Behind a servo motor's winding lie the wires that join its coils. If one sagged inward, the rotor would cut it. Design the cover that shuts them in.

The datum is the top of the winding's outer insulating wall, with z pointing away from the stator; radii are from the shaft's axis.
- Outer wall: radii 55.3 to 57, top at z = 0.
- Inner guards on each tooth: radii 39.6 to 40.9, tops at z = -3, with gaps of 5.7 mm between them. Behind each gap a slot wedge, at radii 41.5 to 42, ends at z = -5.5.
- Rotor: radius 38.5 up to z = -12.5, and 33.5 up to z = -7.7.
- Wires: between radii 42 and 51, up to z = 6.6.
- Three leads, each 2.2 mm, leave upward at z = 3.5 through a hole in the housing. Its grommet, 9.2 mm across, hangs in to radius 58.2.
- A bearing 47 across passes through the middle in assembly.
- Room: the housing's bore is at radius 60, the end shield at z = 12. The shield's bearing boss, 60 across, reaches in to z = 6.5.

220 V, about 110 °C, flame-retardant, varnished in place. 12,000 a year.

I mould a ring-shaped trough in PBT with 30% glass, a V0 grade, with walls of 1.4 mm.

Its roof is at z = 9.5, so the space inside ends at 8.1, above the highest wire. The outer skirt reaches 3 mm down over the insulating wall with about 0.2 mm of play, which centres the cover. The inner wall goes down to z = -6.5 and laps the tooth guards by 3.5 mm, 0.5 mm inside them. At a guard, z = -4 would do to leave a loose wire no straight way to the rotor. Between two guards it would still have one: under the inner wall and over the slot wedge, an opening 5.7 mm wide and 1.5 mm high. At z = -6.5 the wall laps the wedges by 1 mm too, and stays 4.5 mm clear of the rotor. But it runs 2.4 mm inside them, and a sleeved wire of 1.6 mm would still slip down between. So in each of the twelve gaps between the guards the wall also carries three upright ribs on its outer side, from the roof down to its lower edge and out to radius 41. At the roof they are 0.9 mm thick and 1 mm apart; their draft of 0.5° opens that to 1.3 mm at the lower edge. There they leave 0.7 mm to the guards and 0.6 mm to the wedge. All these gaps are too small for the sleeved wire, and the ribs stay 0.9 mm clear of the wires' room. Between the guards they also keep the cover from turning, with its notch over a tooth. The bore of 75.8 mm lets the bearing through easily, and leaves 7.9 mm round the shield's boss.

On top a notch opens for the leads: 14 mm wide at the skirt and 15.3 at the roof, with its floor 50.3 to 51 mm from the axis. The mould's halves shut on each other in this notch, so its sides lean 3°. That saves a slide.

The model, in build123d:

```python
"""Lead cover. Shuts the links, the star point and the leads in behind the end turns, away from the rotor."""

import math
from build123d import *

YOKE_RING, GUARD_H = (55.3, 57.1, 58.8), 12.5  # the winding's insulating wall: its radii and its flange's; its height
TEETH, WEDGE_OVER = 12, 7  # the slot wedges stand so far out of the stack
HOOD_BORE, HOOD_H, HOOD_WALL, HOOD_LAP, HOOD_PLAY = 75.8, 9.5, 1.4, 3, 0.2  # the lead cover, from the top of the insulator's wall
HOOD_NOTCH_W, HOOD_NOTCH_R, HOOD_NOTCH_DRAFT = 14, 51, 3  # the mould's halves shut on each other in the notch
HOOD_RIB_T, HOOD_RIB_PITCH, HOOD_RIB_R, HOOD_RIB_DRAFT = 0.9, 1.9, 41, 0.5  # no wire slips down between the inner wall and a wedge


def rounded_corner(before, corner, after):
    """Where the outline enters, passes and leaves a corner (x, y, radius); a sharp corner (x, y) is one point."""
    point = Vector(corner[:2])
    if len(corner) == 2:
        return [point]
    back, ahead = (Vector(before[:2]) - point).normalized(), (Vector(after[:2]) - point).normalized()
    half = math.radians(back.get_angle(ahead)) / 2
    tangent, bulge = corner[2] / math.tan(half), corner[2] / math.sin(half) - corner[2]
    return [point + back * tangent, point + (back + ahead).normalized() * bulge, point + ahead * tangent]


def outline(points):
    """A face through (x, y) corners; a third number is the radius of that corner."""
    corners = [rounded_corner(points[k - 1], p, points[(k + 1) % len(points)]) for k, p in enumerate(points)]
    edges = []
    for last, corner in zip(corners[-1:] + corners, corners):
        edges.append(Edge.make_line(last[-1], corner[0]))
        if len(corner) == 3:
            edges.append(Edge.make_three_point_arc(*corner))
    face = Face(Wire(edges))
    return face if face.normal_at().Z > 0 else -face


def turned(points):
    """A half section through (radius, z) corners, to be revolved about z."""
    return Plane.XZ * outline(points)


HOOD_LIP = WEDGE_OVER - GUARD_H - 1  # the cover's inner wall laps the slot wedges, and so the higher tip guards too


def hood_notch():
    """The leads' way out, under the grommet."""
    with BuildPart() as notch:
        with BuildSketch(Plane.XY.offset(-HOOD_LAP)):
            with Locations((0, HOOD_NOTCH_R + 10)):
                RectangleRounded(HOOD_NOTCH_W, 20, 2)
        extrude(amount=HOOD_H + HOOD_LAP, taper=-HOOD_NOTCH_DRAFT)
    return notch.part


bore, wall, skirt, top = HOOD_BORE / 2, YOKE_RING[0] + 0.3, YOKE_RING[1] + HOOD_PLAY, HOOD_H - HOOD_WALL
with BuildPart() as cover:
    revolve(turned([
        (bore, HOOD_LIP), (bore + HOOD_WALL - 0.2, HOOD_LIP),  # lip
        (bore + HOOD_WALL + 0.3, top, 0.8), (wall - 0.3, top, 0.8), (wall, 0),  # inside
        (skirt - 0.1, 0), (skirt, -HOOD_LAP), (skirt + HOOD_WALL, -HOOD_LAP), (skirt + HOOD_WALL - 0.1, 0.5),  # skirt
        (wall + HOOD_WALL, 2), (wall + HOOD_WALL - 0.2, HOOD_H, 2), (bore + 0.3, HOOD_H, 2),  # outside
    ]), Axis.Z)
    # Three ribs in each gap between two tip guards, rooted in the inner wall and the roof
    root, start = bore + HOOD_WALL / 2, top + 0.3
    with BuildSketch(Plane.XY.offset(start).rotated((180, 0, 0))):
        with PolarLocations((root + HOOD_RIB_R) / 2, TEETH, 180 / TEETH):
            with Locations((0, -HOOD_RIB_PITCH), (0, 0), (0, HOOD_RIB_PITCH)):
                Rectangle(HOOD_RIB_R - root, HOOD_RIB_T)
    extrude(amount=start - HOOD_LIP, taper=HOOD_RIB_DRAFT)
    add(hood_notch(), mode=Mode.SUBTRACT)

result = cover.part
```
